Under a drone run two 12 mm carbon tubes that carry camera, battery and instruments, and each support point needs a bracket between tube and plate. The tube's axis lies 14 mm from the plate's face. The tube sits in a bought rubber grommet made for a 15 mm eye in 5 mm material, with 17 mm flanges. Two M2.5 x 6 screws come through the plate, which is 1.5 or 1.6 mm thick, 6.5 mm to either side of the tube's axis. The same bracket must also work upside down, standing on a tray below the tubes. A hard landing pulls on one bracket with up to 50 N. The yearly need is 2,400.

The grommet asks for a 15 mm eye in 5 mm material, so a flat 5 mm plate does the whole job. It is laser-cut from 6061-T6, then drilled and tapped from its foot in a jig, and anodised.

- **Outline:** a 20 mm round end around the eye runs straight into a foot 20 mm wide, 14 mm from the eye's centre. The narrowest metal is 2.5 mm on each side of the eye. At 50 N that is 50 / (2 x 2.5 x 5) = 2 MPa of plain tension. Bending counts for more: taken as a free ring of 8.75 mm mean radius, pulled at one point, the eye sees 50 x 8.75 / π = 139 N mm. Over a section modulus of 5 x 2.5² / 6 = 5.2 mm³ that is 27 MPa, against a yield of some 240 MPa. The foot and the rubber make the true figure lower.
- **Threads:** two M2.5 holes enter the foot's edge 6.5 mm off centre, with 1.25 mm of wall toward each face. The thread is 5.2 mm deep, and the screws reach in by at most 4.5 mm. The drill stops at 6.6 mm, short of the eye.
- **Symmetry:** front and back are alike, so one piece hangs from the frame or stands on the tray.

The part in CadQuery (millimetres):

```python
"""Rail hanger. Flat in XY, its eye on the origin and its foot toward +Y."""

import cadquery as cq

M25_CORE = 2.05
HANGER_H = 14
HANGER_W = 20
HANGER_T = 5
HANGER_BORE = 15
HANGER_SCREW_AT = 6.5
HANGER_THREAD_L, HANGER_DRILL_L = 5.2, 6.6

hanger = (
    cq.Workplane("XY")
    .moveTo(-HANGER_W / 2, 0)
    .threePointArc((0, -HANGER_W / 2), (HANGER_W / 2, 0))
    .lineTo(HANGER_W / 2, HANGER_H)
    .lineTo(-HANGER_W / 2, HANGER_H)
    .close()
    .moveTo(0, 0)
    .circle(HANGER_BORE / 2)
    .extrude(HANGER_T / 2, both=True)
)

foot = cq.Workplane("XZ", origin=(0, HANGER_H, 0))
screws = [(HANGER_SCREW_AT, 0), (-HANGER_SCREW_AT, 0)]
hanger = (
    hanger
    .cut(foot.pushPoints(screws).circle(1.25).extrude(HANGER_THREAD_L))
    .cut(foot.pushPoints(screws).circle(M25_CORE / 2).extrude(HANGER_DRILL_L))
)

result = hanger
```
